We need the upright that carries the camera head of a laboratory copy stand. Heights are from the table top.

- The head weighs 55 N. Its load acts 211 mm in front of the upright's centre and 151 mm to the right.
- It must clamp with its arm's underside anywhere from 210 to 780 mm. The clamp reaches 76 mm below that underside and 114 mm above it.
- The clamp uses 5/16-18 T-nuts, 16 mm wide and 6.8 mm thick, in two vertical rows 38.1 mm apart on the right face.
- Two foot brackets, 133 mm high, hold the left and right faces with the same nuts and rows, at 76.2 and 114.3 mm.

At the top position the head may tilt sideways by no more than 0.1°. One person carries the whole stand, so keep the weight down. Dry indoor use; 5 a year.

Nuts that clamp at any height call for continuous slots, so this is sawn T-slot profile. It needs no machining beyond the cut and deburring. The two-cell section, 38.1 × 76.2 mm, puts two 8.1 mm slots at the required 38.1 mm pitch on each broad face. Its long side runs front to back, where the load's lever is longest.

The highest clamp ends at 780 + 114 = 894 mm. A length of 914.4 mm, 36 inches, covers it.

I choose the light section in 6063-T6, which weighs about 2.2 kg. Its second moment in the weak direction is about 140,000 mm⁴. The sideways moment is 55 × 0.151 = 8.3 N·m over some 670 mm above the brackets. The tilt is 8,300 × 670/(69,000 × 140,000) = 0.0006 rad, or 0.03°.

The price of the light section is a slot lip of only 2.4 mm, so the clamp screws must not be overtightened. The slots are 13 mm deep, which leaves room behind the nuts. The surface is clear anodised.

The part in FreeCAD (millimetres):

```python
"""Column."""

import math

import FreeCAD as App
import Part
from FreeCAD import Vector

CELL = 38.1
SLOT_W, SLOT_R, CORE_D, PROFILE_R = 8.1, 0.8, 6.7, 2
GROOVES, GROOVE_R = (9.2, 16), 0.6
LIP, DEEP, ROOM, FLOOR = 2.4, 13, 23, 8.7
VOID = [(13, 4.35), (5.5, 11.85), (5.5, 16.65)]  # a quarter of the hollow between two cells
POCKET = 3.75
POCKET_AT = 15.2
COLUMN_L = 914.4


def corners(width, length):
    return [(x * width / 2, y * length / 2) for x, y in ((1, 1), (-1, 1), (-1, -1), (1, -1))]


def rounded_face(points, radius):
    """A flat polygon with every corner rounded."""
    points = [Vector(x, y, 0) for x, y in points]
    arcs = []
    for i, p in enumerate(points):
        u = (points[i - 1] - p).normalize()
        v = (points[(i + 1) % len(points)] - p).normalize()
        half = u.getAngle(v) / 2
        reach = radius / math.tan(half)
        middle = p + (u + v).normalize() * (radius / math.sin(half) - radius)
        arcs.append((p + u * reach, middle, p + v * reach))
    edges = []
    for i, arc in enumerate(arcs):
        edges.append(Part.LineSegment(arcs[i - 1][2], arc[0]).toShape())
        edges.append(Part.Arc(*arc).toShape())
    return Part.Face(Part.Wire(edges))


def circle_face(x, y, radius):
    return Part.Face(Part.Wire(Part.makeCircle(radius, Vector(x, y, 0))))


def slot_section():
    """One T-slot, open toward +y, in a cell about the origin."""
    face, bevel = CELL / 2, (ROOM - FLOOR) / 2
    half = [
        (SLOT_W / 2, face + 1),
        (SLOT_W / 2, face - LIP),
        (ROOM / 2, face - LIP),
        (ROOM / 2, face - DEEP + bevel),
        (FLOOR / 2, face - DEEP),
    ]
    slot = [rounded_face([(-x, y) for x, y in half] + half[::-1], SLOT_R)]
    slot += [circle_face(side * x, face, GROOVE_R) for side in (-1, 1) for x in GROOVES]
    return slot


def profile_section(cells):
    slot = slot_section()
    centres = [(k - (cells - 1) / 2) * CELL for k in range(cells)]
    upper = VOID + [(-x, y) for x, y in reversed(VOID)]

    places = [(x, turn) for x in centres for turn in (0, 180)]
    places += [(centres[0], 90), (centres[-1], -90)]
    cuts = []
    for x, turn in places:
        place = App.Placement(Vector(x, 0, 0), App.Rotation(Vector(0, 0, 1), turn))
        cuts += [f.transformed(place.toMatrix()) for f in slot]

    cuts += [circle_face(x, 0, CORE_D / 2) for x in centres]

    pocket = rounded_face(corners(POCKET, POCKET), SLOT_R)
    for x, y in corners(2 * (centres[-1] + POCKET_AT), 2 * POCKET_AT):
        cuts.append(pocket.translated(Vector(x, y, 0)))

    cuts.append(rounded_face(upper + [(-x, -y) for x, y in upper], PROFILE_R))

    return rounded_face(corners(cells * CELL, CELL), PROFILE_R).cut(cuts)


column = profile_section(2).extrude(Vector(0, 0, COLUMN_L))

result = column
Part.show(result)
```
